On a rover, this part carries a steering drive beside the end of a suspension tube. Measure from the steering axis and the part's underside, which rests on both neighbours.

The drive's lower housing, 86 mm across, has twelve M4 clearance holes, evenly spaced on a 76 mm circle with one toward the tube. Six of them, that one and every second, hold this part; screws in the others go on to the upper housing. That housing has a 65 mm spigot reaching down, an 88 mm flange 8.5 mm up, and two opposite 4 mm dowels on the same circle, 15° off the tube's line, anticlockwise seen from above.

The tube's block offers four M5 threads, 107 and 139 mm out and 16 mm to each side. The wheel pushes up with 280 N along the axis and 192 N along the ground, 312 mm below. Eight a year, in dust and damp.

The push along the ground makes 192 × 312 = 60 N m, and the lift adds 280 × 107 = 30 N m at the first block screws. The part is therefore an arm milled from 12 mm 7075-T6. It tapers from 88 mm at the axis to 48 mm at its tip. At those screws, about 47 mm of width remain beside the holes, about 1,100 mm³, and the stress is about 80 MPa.

Under the upper housing only 8.5 mm is free, so the seat is milled down to 8 mm. The arm keeps 12 mm, which makes it 3.4 times as stiff as 8 mm would.

A 65 mm bore centres the drive. One dowel has a round hole and the other a radial slot, so the dowels only clock it and don't fight the bore. Seat, bore and holes are made in one clamping, which keeps them true to each other.

The part in build123d (millimetres):

```python
"""Steering plate."""

import math
from typing import NamedTuple
from build123d import *

FIT = 0.03
LEAD_IN = 0.5
BARREL_D = 88
ROLLER_OD = 65
MOUNT_T = 8
MOUNT_PCD = 76
DOWEL, DOWEL_SLOT_L = 4, 5  # a radial slot clocks a piece and leaves the centring to its pilot
MOUNT_PIN_ANGLE = 105
END_W = 48
END_FAR = 146
END_SCREWS = [(x, y) for x in (-16, 16) for y in (107, 139)]
PLATE_ROOT, PLATE_T, PLATE_STEP_Y = 84, 12, 28  # the steering plate's arm is thicker than its seat
UP, DOWN = (0, 0, 1), (0, 0, -1)
FOOT, HEAD = (Align.CENTER, Align.CENTER, Align.MIN), (Align.CENTER, Align.CENTER, Align.MAX)
PITCH = {2.5: 0.45, 3: 0.5, 4: 0.7, 5: 0.8, 6: 1, 8: 1.25, 16: 1.5}
CLEAR = {3: 3.4, 4: 4.5, 5: 5.5, 6: 6.6, 8: 9}
SUNK_HEAD, CAP_HEAD = {3: 6.72, 4: 8.96, 5: 11.2}, {3: 6, 4: 7.5, 5: 9}  # ISO 10642 heads, and counterbores for ISO 4762


class Holes(NamedTuple):
    """A pattern of like holes. d is the finished size, a thread's major diameter."""
    points: list
    along: tuple
    d: float
    depth: float
    kind: str = "drill"  # drill, tap, ream, or flat for a flat floor
    blind: bool = False
    countersink: float = 0
    counterbore: tuple = ()


def tapped(m, points, along, depth, blind=False):
    return Holes(points, along, m, depth, "tap", blind)


def reamed(d, points, along, depth, blind=False):
    return Holes(points, along, d, depth, "ream", blind)


def clearance(m, points, along, depth, sunk=False, bored=0):
    return Holes(points, along, CLEAR[m], depth, countersink=SUNK_HEAD[m] + 0.2 if sunk else 0, counterbore=(CAP_HEAD[m], bored) if bored else ())


def pilot_hole(holes):
    """Diameter and depth of what is drilled before tapping or reaming."""
    if holes.kind == "tap":
        return round(holes.d - PITCH[holes.d], 1), holes.depth + 2 * PITCH[holes.d] * holes.blind
    if holes.kind == "ream":
        return round(holes.d - 0.2, 1), holes.depth + holes.blind
    return holes.d, holes.depth


def drill(table):
    for holes in table:
        with Locations(*[Plane(p, z_dir=-Vector(holes.along)) for p in holes.points]):
            Cylinder(holes.d / 2, holes.depth, align=HEAD, mode=Mode.SUBTRACT)
            if holes.blind and holes.kind in ("tap", "ream"):
                d, depth = pilot_hole(holes)
                Cylinder(d / 2, depth, align=HEAD, mode=Mode.SUBTRACT)
            if holes.countersink:
                Cone(0, holes.countersink / 2, holes.countersink / 2, align=HEAD, mode=Mode.SUBTRACT)
            if holes.counterbore:
                Cylinder(holes.counterbore[0] / 2, holes.counterbore[1], align=HEAD, mode=Mode.SUBTRACT)


def lead_in(d, at, way=UP, size=LEAD_IN):
    """The chamfer at the mouth of a bore that opens that way."""
    with Locations(Plane(at, z_dir=way)):
        Cone(d / 2 - 2 * size, d / 2 + size, 3 * size, align=HEAD, mode=Mode.SUBTRACT)


def polar(r, angle):
    return r * math.cos(math.radians(angle)), r * math.sin(math.radians(angle))


def circle_of(pcd, count, start=0):
    return [polar(pcd / 2, start + k * 360 / count) for k in range(count)]


def level(points, z, shift=(0, 0)):
    return [(x + shift[0], y + shift[1], z) for x, y in points]


def rise(sketch, low, high, mode=Mode.ADD):
    extrude(Plane.XY.offset(low) * sketch, high - low, dir=UP, mode=mode)


def rod(d, low, high, at=(0, 0), mode=Mode.ADD):
    with Locations((*at, low)):
        Cylinder(d / 2, high - low, align=FOOT, mode=mode)


def about(size):
    return -size / 2, size / 2


def pane(xs, ys, corner, mode=Mode.ADD):
    with Locations((sum(xs) / 2, sum(ys) / 2)):
        RectangleRounded(xs[1] - xs[0], ys[1] - ys[0], corner, mode=mode)


def kinks(sketch):
    """The corners of a sketch at which its outline isn't smooth."""
    def ways(v):
        return [e.tangent_at(k) for e in sketch.edges() for k in (0, 1) if (e.position_at(k) - Vector(v)).length < 1e-4]
    return [v for v in sketch.vertices() if len(w := ways(v)) == 2 and w[0].cross(w[1]).length > 0.02]


MOUNT_SCREWS = circle_of(MOUNT_PCD, 6)
PLATE_SCREWS = circle_of(MOUNT_PCD, 6, 30)
MOUNT_DOWELS = circle_of(MOUNT_PCD, 2, MOUNT_PIN_ANGLE)


def slot(middle, length, width, angle=0):
    with BuildSketch() as shape:
        with Locations(middle):
            SlotOverall(length, width, rotation=angle)
    return shape.sketch


MOUNT_HOLES = [clearance(4, level(MOUNT_SCREWS, MOUNT_T), DOWN, MOUNT_T), tapped(4, level(PLATE_SCREWS, MOUNT_T), DOWN, MOUNT_T), reamed(DOWEL, level(MOUNT_DOWELS[:1], MOUNT_T), DOWN, MOUNT_T)]


def dowel_slot():
    return slot(MOUNT_DOWELS[1], DOWEL_SLOT_L, DOWEL + FIT, MOUNT_PIN_ANGLE)


STEERING_PLATE_HOLES = MOUNT_HOLES + [clearance(5, level(END_SCREWS, PLATE_T), DOWN, PLATE_T)]


def steering_plate_outline():
    with BuildSketch() as shape:
        Circle(BARREL_D / 2)
        Polygon((PLATE_ROOT / 2, 0), (END_W / 2, END_FAR), (-END_W / 2, END_FAR), (-PLATE_ROOT / 2, 0), align=None)
        fillet([v for v in kinks(shape) if v.Y < END_FAR / 2], 12)
        fillet(kinks(shape), 5)
    return shape.sketch


def steering_plate_seat():
    """What is milled down for the gear housing."""
    with BuildSketch() as seat:
        pane(about(BARREL_D + 20), (-BARREL_D / 2 - 10, PLATE_STEP_Y), 10)
        Circle(BARREL_D / 2 + 1)
    return seat.sketch


with BuildPart() as arm:
    rise(steering_plate_outline(), 0, PLATE_T)
    rise(steering_plate_seat(), MOUNT_T, PLATE_T, Mode.SUBTRACT)
    rod(ROLLER_OD, 0, MOUNT_T, mode=Mode.SUBTRACT)
    lead_in(ROLLER_OD, (0, 0, MOUNT_T))
    rise(dowel_slot(), 0, MOUNT_T, Mode.SUBTRACT)
    drill(STEERING_PLATE_HOLES)

result = arm.part
```
